- Gives at least 3 kg of lift, high in the bow of a vehicle that dives to 6,000 m.
- Datum: the centre line of a thruster tunnel that crosses the hull; x forward, z up.
- Free space: a modem ends at x = −165 and a frame begins at x = 174. Side trusses stand at y = ±120, the deck beam is at z = 284, and cables pass below z = 175.
- Two M10 tie rods cross the bay at x = ±100, z = 228, and may hold the block.
- Buoyant solids for this depth shrink about 0.7% on the way down; the rods do not.
- It is lowered in from above before the rods go through.
- 20 vehicles a year, one block each.

For 600 bar the choice is rigid syntactic foam of 0.54 g/cm³. Each litre lifts about 0.48 kg, so 3 kg needs over 6 litres. A plain block of 320 × 238.8 × 100 mm holds 7.6 litres and lifts 3.7 kg. Any shaping would cost lift and routing time, and the space is already square.

It leaves 0.6 mm to each truss, so it drops in without jamming, and 1 mm under the deck beam. Its underside at z = 183 stays clear of the cables.

The rods that cross the bay hold it, so it needs no fasteners of its own. Between them the foam shortens by 200 × 0.7% = 1.4 mm at depth, and two close holes would crack it. The aft hole is therefore 11 mm and locates the block. The forward one is 16 mm and gives 3 mm of play each way. Under water the front end therefore rises 1 mm and bears on the deck beam, which takes about 1.4 kg of the lift. In air it sinks onto the forward rod, and its underside stays above z = 179, clear of the cables. Both are drilled from the two sides and meet in the middle.

The part in build123d (millimetres):

```python
"""Bow top foam. x and y count from the tunnel's centre, z from the block's underside, 183 above the tunnel's centre line."""

from collections import namedtuple
from functools import cache
from build123d import *

FRAME_PLAY = 0.3
TRUSS_Y = 120
FOAM_TOP = 283
TUNNEL_FOAM_L = 320
BOW_TOP_FOAM_T = 100
TUNNEL_RODS = (-100, 100)
ROD_Z = 228
TOP_FOAM_HOLES = (11, 16)
SIGNAL, POWER = 11.11, 15.88  # ports are 7/16-20 UNF and 5/8-18 UNF
UP = (Align.CENTER, Align.CENTER, Align.MIN)
PITCH = {3: 0.5, 4: 0.7, 5: 0.8, 6: 1, 8: 1.25, 10: 1.5, 12: 1.75, SIGNAL: 1.27, POWER: 1.411}  # ISO coarse, and UNF
Bore = namedtuple("Bore", "at along d depth kind through sink pilot", defaults=(0,))


def plain(at, along, d, depth, through=True):
    return Bore(tuple(at), tuple(along), d, depth, "plain", through, 0)


def core(hole):
    """Diameter and depth of the drill that goes before a tap or reamer."""
    if hole.kind == "tapped":
        return round(round((hole.d - PITCH[hole.d]) / 0.1 + 0.01) * 0.1, 1), hole.pilot or hole.depth + 2 * PITCH[hole.d]
    return (round(hole.d - 0.2, 1), hole.depth + 1) if hole.kind == "reamed" else (hole.d, hole.depth)


def drill(holes):
    """Cuts the holes in the part that is being built; blind ones end in the drill's point."""
    for hole in holes:
        r, (d, deep) = hole.d / 2, core(hole)
        mouth = [(hole.sink / 2 + 1, 1), (r, r - hole.sink / 2)] if hole.sink else [(r, 1)]
        end = [(r, -hole.depth - 1), (0, -hole.depth - 1)] if hole.through else [(r, -hole.depth), (d / 2, -hole.depth), (d / 2, -deep), (0, -deep - 0.3 * d)]
        cutter = Solid.revolve(half_section([(0, 1), *mouth, *dict.fromkeys(end)]).face(), 360, Axis.Z)
        add(seat(hole) * cutter.rotate(Axis.Z, 35), mode=Mode.SUBTRACT)


def seat(hole, lift=0):
    """Where a screw stands in this hole."""
    out = -Vector(hole.along)
    return Location(Plane(Vector(hole.at) + out * lift, z_dir=out))


def broken(points):
    """A profile of (r, z) corners; a third number chamfers that corner."""
    out = []
    for before, p, after in zip([points[-1], *points], points, [*points[1:], points[0]]):
        here = Vector(*p[:2])
        out += [tuple(here + (Vector(*q[:2]) - here).normalized() * p[2])[:2] for q in (before, after)] if len(p) > 2 else [p]
    return out


def outline(points, plane=Plane.XY):
    with BuildSketch(plane) as shape:
        with BuildLine():
            Polyline(*points, close=True)
        make_face()
    return shape.sketch


def half_section(points):
    return outline(broken(points), Plane.XZ)


TOP_FOAM_HALF = TRUSS_Y - 2 * FRAME_PLAY


def bow_top_foam_holes():
    return [plain((x, u * TOP_FOAM_HALF, ROD_Z - FOAM_TOP + BOW_TOP_FOAM_T), (0, -u, 0), d, TRUSS_Y) for x, d in zip(TUNNEL_RODS, TOP_FOAM_HOLES) for u in (1, -1)]


@cache
def make_bow_top_foam():
    with BuildPart() as block:
        Box(TUNNEL_FOAM_L, 2 * TOP_FOAM_HALF, BOW_TOP_FOAM_T, align=UP)
        drill(bow_top_foam_holes())
    return block.part


result = make_bow_top_foam()
```
